This is the first moving link of a robot's left arm: it turns on the pan servo and holds the lift servo. Ten a year.

Origin on the lift axis, which runs along y; x forward, y outwards, z up.

- Pan axis: vertical, at x -35, y 4. The servo's two horns, 20 mm across with four M3 threads on a 14 mm circle, face up at z -21 and down at z -59. The hull's front is at x -51. Beside the arm its nose runs on to x -19, with its flank at y -52.5, from z -33 up. The pan servo turns this link 90° inwards and 75° outwards.
- Lift servo: it comes in a holder 24.7 × 41.2 mm in plan, from z -44 to -24, with two M3 threads underneath at y ±10. Its plugs are on the outer side.
- The next link swings over this one, 12 mm in radius, from y -23.5 to 35.
- A 5 mm trunk and a 2.3 mm lead arrive from the hull at z -58 to -47, y 18.5 to 28, and leave upwards at y 23.5 to 32.5.

The lift servo stalls at 4.9 N m. The leads must be threaded by hand.

At stall, 4.9 N m reaches the pan servo's horns, 38 mm apart: 130 N forward on one and 130 N back on the other. Two lugs take it, 7 mm thick above and 6.5 below, rounded to 11 mm about the pan axis so that they clear the hull as they turn. The part is printed in PA12 on its side, so lugs and body share each layer and the pull runs along the layers.

The lugs pull on the hollow body's rear wall, which is therefore 3.95 mm thick at the upper lug and 4.5 mm at the lower. With its face 2 mm further forward, at x -14.5, it would be too weak. Beside the upper lug, 8.8 mm of wall 1.95 mm thick would reach to the pocket's end. Half the pull would bend it with 65 × 8.8 / 2 = 286 N mm; on the lug's 7 mm of height that is 64 MPa. It pulls across the layers, where PA12 breaks at about 42, against 48 along them. A 2.5 mm wall at the lower lug would come to 43 MPa in the same way. At x -16.5 the tapered lugs meet the face 0.5 mm narrower on each side, so 9.3 and 9.5 mm of wall bend; they bear 17 and 14 MPa.

The body is a block 31 mm deep that ends at z -13, 1 mm under the swinging link. The servo's holder drops into a pocket from above and is drawn down by two screws through a 3 mm floor.

Those screws need access from below, and so do the leads. The foot is therefore hollow and open, with two screw bosses for a 1.5 mm cover. The duct takes away the wall beside the outer boss. A plain round boss would hang on the front wall by a strip 2.2 mm wide and 7 mm high, and 0.2 N m on its screw would put 37 MPa there. Each boss is therefore joined to its wall, front or rear, over its full 6 mm; that leaves 5 MPa. A window in the rear lets the leads in, and a duct on the outer side takes them up past the servo's plugs to the lift axis.

The model, in CadQuery:

```python
"""Left shoulder."""

import math
import cadquery as cq

WALL = 2.5
POCKET_PLAY = 0.2
LEAD_IN = 0.5
M3_CLEAR = 3.4
PILOT_22 = 1.7
SERVO_HALF = 12.35
HORN_FACE = 19
HORN_CIRCLE = 14
HORN_FLOOR = 2.5
HORN_CLEAR = 3.2
SADDLE_HALF, SADDLE_X, SADDLE_SCREWS = 20.6, (-44, -24), 20
ARM_Y = 124
ARM_IN = -23.5
ARM_OUT = 35
PAN_AT = (130, 128, 88)
LIFT_X = 165
LIFT_Z = 128
SHOULDER_Z = (62.5, 115)
COVER_Y, COVER_SIZE, COVER_SINK, COVER_SCREW = 3, (24, 48, 1.5), 2, (9.2, 21.2)  # closes the shoulder's foot
CABLE_WAY = (23.5, ARM_OUT - WALL)
CHEEK_OPEN = 6
PAN_WAY = (142.5, 152), (70, 81)  # y and z of the way beside the pan servo
X, Y, Z = cq.Vector(1, 0, 0), cq.Vector(0, 1, 0), cq.Vector(0, 0, 1)
SIDES = (-1, 1)


def span(half, middle=0):
    return middle - half, middle + half


def block(x, y, z):
    size = [abs(v[1] - v[0]) for v in (x, y, z)]
    return cq.Workplane(origin=(min(x), min(y), min(z))).box(*size, centered=False)


def rod(at, d, length):
    """A cylinder that rises from at, or hangs from it if length is negative."""
    return cq.Workplane(origin=at).circle(d / 2).extrude(length)


def pocket(body, x, y, z, mouth):
    """A square seat or window that opens toward mouth, along an axis, with a lead-in all round."""
    middle = cq.Vector(*(sum(v) / 2 for v in (x, y, z)))
    size = cq.Vector(*(abs(v[1] - v[0]) for v in (x, y, z)))
    plane = cq.Plane(middle + mouth * (abs(size.dot(mouth)) / 2), Y if mouth.x else X, -mouth)
    width, height = (abs(size.dot(way)) for way in (plane.xDir, plane.yDir))
    rim = (
        cq.Workplane(plane)
        .rect(width + 2 * LEAD_IN, height + 2 * LEAD_IN)
        .workplane(offset=LEAD_IN)
        .rect(width, height)
        .loft()
    )
    return body.cut(block(x, y, z)).cut(rim)


def horn_holes(body, centre, side, reach, centre_hole=False):
    """Four counterbored holes onto a horn whose face lies at centre and looks up (side 1) or down (side -1)."""
    x, y, level = centre
    for start, d, length in ((0, HORN_CLEAR, HORN_FLOOR), (HORN_FLOOR, 6, reach)):
        body = body.cut(
            cq.Workplane(origin=(x, y, level + side * start))
            .polarArray(HORN_CIRCLE / 2, 45, 360, 4)
            .circle(d / 2)
            .extrude(side * length)
        )
    if centre_hole:
        body = body.cut(rod(centre, 4, side * (reach + HORN_FLOOR)))
    return body


def cover_screws():
    return [(side * COVER_SCREW[0], side * COVER_SCREW[1]) for side in SIDES]


def make_left_shoulder():
    """Upright block round the lift servo, with two arms that grip the pan horns. Origin on the lift axis."""
    x, y, z = PAN_AT[0] - LIFT_X, PAN_AT[1] - ARM_Y, PAN_AT[2] - LIFT_Z
    foot, top, half = SHOULDER_Z[0] - LIFT_Z, SHOULDER_Z[1] - LIFT_Z, 14.5
    rear = -half - 2  # the lugs pull on this wall, so it is thicker than the front one

    part = (
        cq.Workplane(origin=(0, 0, foot))
        .polyline([(half, ARM_IN), (half, ARM_OUT), (-9.5, ARM_OUT), (rear, ARM_OUT - 7), (rear, ARM_IN + 1.5), (-11.5, ARM_IN)])
        .close()
        .extrude(top - foot)
        .edges("|Z and >X")
        .fillet(2)
        .faces(">Z")
        .edges()
        .chamfer(0.6)
    )

    for low, high in ((foot, z - HORN_FACE), (z + HORN_FACE, top - 1)):
        lug = (
            cq.Workplane(origin=(0, 0, low))
            .polyline([(x - 2, y - 10.8), (-half, y - 16), (-half, y + 16), (x - 2, y + 10.8)])
            .close()
            .extrude(high - low)
            .union(rod((x, y, low), 22, high - low))
        )
        part = part.union(lug)

    for face in SIDES:
        nose, level = x - 11, z + face * HORN_FACE
        part = part.cut(
            cq.Workplane("XZ", origin=(0, y - 11, 0))
            .polyline([(nose, level), (nose + 4, level), (nose, level + face * 2 * LEAD_IN)])
            .close()
            .extrude(-22)
        )  # lead-in for the horn
        part = horn_holes(part, (x, y, level), face, 6, face > 0)

    # pocket of the saddle, hollow foot with its cover's bosses, cable duct and room for the plugs
    room, floor = SERVO_HALF + POCKET_PLAY, foot + COVER_SINK + COVER_SIZE[2]
    part = pocket(part, span(room), span(SADDLE_HALF + POCKET_PLAY), (SADDLE_X[0], top), Z)
    part = pocket(part, span(COVER_SIZE[0] / 2), span(COVER_SIZE[1] / 2, COVER_Y), (foot, SADDLE_X[0] - 3), -Z)
    part = part.cut(block((-9, half - WALL), (SADDLE_HALF + 2.2, CABLE_WAY[1]), (floor, top - 2)))
    part = pocket(part, span(CHEEK_OPEN), (SADDLE_HALF, CABLE_WAY[1]), (top - 3, top), Z)
    part = part.cut(block(span(room), (SADDLE_HALF, SADDLE_HALF + 6), (SADDLE_X[1] - 8, top)))
    part = pocket(part, (rear, -half + WALL), (y + 10, y + 22), [v - LIFT_Z for v in PAN_WAY[1]], -X)

    for u, v in cover_screws():
        at = (u, v + COVER_Y, floor)
        part = (
            part.union(rod(at, 6, 7))
            .union(block((u, math.copysign(half - 1, u)), span(3, v + COVER_Y), (floor, floor + 7)))  # joins the boss to its wall over its full width
            .cut(rod(at, PILOT_22, 7))
        )
    for side in SIDES:
        part = part.cut(rod((0, side * SADDLE_SCREWS / 2, SADDLE_X[0] - 3), M3_CLEAR, 3))
    return part


result = make_left_shoulder()
```
